A slip clutch in a robot's wheel has a disc spring that presses a stack of washers together. The spring's narrow edge must not bear on the soft friction washer, and this part goes between them.

What it meets, all on one axis:
- Disc spring, 16 mm outside, about 150 N, resting on this part with its outer edge.
- Fibre friction washer, 16 × 8.2 mm, on the other face.
- Threaded stem, 8 mm, with one flat 3.3 mm from the axis. The part must turn with the stem and slide along it.
- Torque: half of the clutch's 0.55 N m passes through it.
- The surrounding tube is 22.1 mm inside, and the stack leaves 0.8 mm of height.

2,000 are needed each year.

This is a flat ring that spreads a line load and is keyed to a stem. Laser-cutting from 0.8 mm stainless sheet gives the keyed hole in the same cut as the outside, with no press tool, and tumbling removes the burr that would score the fibre.

The outside is 17 mm, half a millimetre beyond the spring all round, so the spring's edge always lands on metal even when it sits off centre. The hole copies the stem with 0.1 mm of play: 8.2 mm round, with its flat 3.4 mm from the axis. It therefore slides as the friction washers wear, but turns no further than this play allows, about 5° either way.

The flat carries 0.275 N m. With play, the washer shifts by 0.1 mm and turns until the end of the stem's flat bears on it, 1.94 mm from the middle, with about 140 N, which is little for a steel edge 0.8 mm thick.

The part in build123d (millimetres):

```python
"""Pressure washer."""

from build123d import *

CLUTCH_D = 16
STEM_D = 8
STEM_FLAT = 3.3
PRESSURE_T = 0.8


def flatted(d, flat):
    """A round with one flat, at that distance from its middle."""
    with BuildSketch() as figure:
        Circle(d / 2)
        with Locations((flat + d / 2, 0)):
            Rectangle(d, d, mode=Mode.SUBTRACT)
    return figure.sketch


with BuildPart() as washer:
    with BuildSketch():
        Circle(CLUTCH_D / 2 + 0.5)
        add(flatted(STEM_D + 0.2, STEM_FLAT + 0.1), mode=Mode.SUBTRACT)
    extrude(amount=PRESSURE_T)

result = washer.part
```
